On top of a robot's turret is a round service opening, closed by a stiff cast lid that lies flush with the surface around it. I need the seal between the two.

The lid drops into a 123 mm bore and lands on a ledge that reaches inward to 111 mm diameter. The lid's rim is 122 mm. Four M3 screws sit on a 110 mm circle at 30°, 120°, 210° and 300°, and there the ledge has round lugs, 10 mm across, that reach further in. For the lid to be flush, its face must end up 0.8 mm above the ledge. Cables come through just below the opening, so nothing should hang into it beyond the lugs. Dust and splashes from above, IP54, some oil. One per arm, 400 arms a year.

Lid and ledge are both stiff, machined faces, so the seal needn't follow any bowing. Solid nitrile sheet suits that and stands oil. At 1 mm thick it is squeezed by a fifth to reach the 0.8 mm that brings the lid flush, and it won't keep sinking as a soft foam might.

The ring is 122 mm outside, like the lid's rim, and 111 mm inside, like the ledge: a land of 5.5 mm. The screw circle lies right on the inner edge, so a plain ring would be cut open by its own holes. Four round lugs of 10 mm close it round the 3.4 mm holes and leave 3.3 mm of rubber about each. They match the ledge's lugs and so take no more of the opening. The outline is flat and is cut in one stroke.

CAD program (CadQuery, mm):

```python
"""Turret gasket."""

import cadquery as cq

CLEARANCE = {2.5: 2.9, 3: 3.4, 4: 4.5, 5: 5.5, 6: 6.6, 10: 11}  # ISO 273 medium
GASKET_FREE = 1

LID_SEAT = 123
LID_MOUTH = 111
LID_BOLTS = dict(d=3, circle=110, count=4, start=30)

outside = LID_SEAT / 2 - 0.5
inside = LID_MOUTH / 2
bolts = LID_BOLTS
lugs = 10
thick = GASKET_FREE


def spots():
    return cq.Workplane("XY").polarArray(bolts["circle"] / 2, bolts["start"], 360, bolts["count"])


gasket = cq.Workplane("XY").circle(outside).circle(inside).extrude(thick)
gasket = gasket.union(spots().circle(lugs / 2).extrude(thick))

# Clearance holes
gasket = gasket.cut(spots().circle(CLEARANCE[bolts["d"]] / 2).extrude(thick))

result = gasket
```
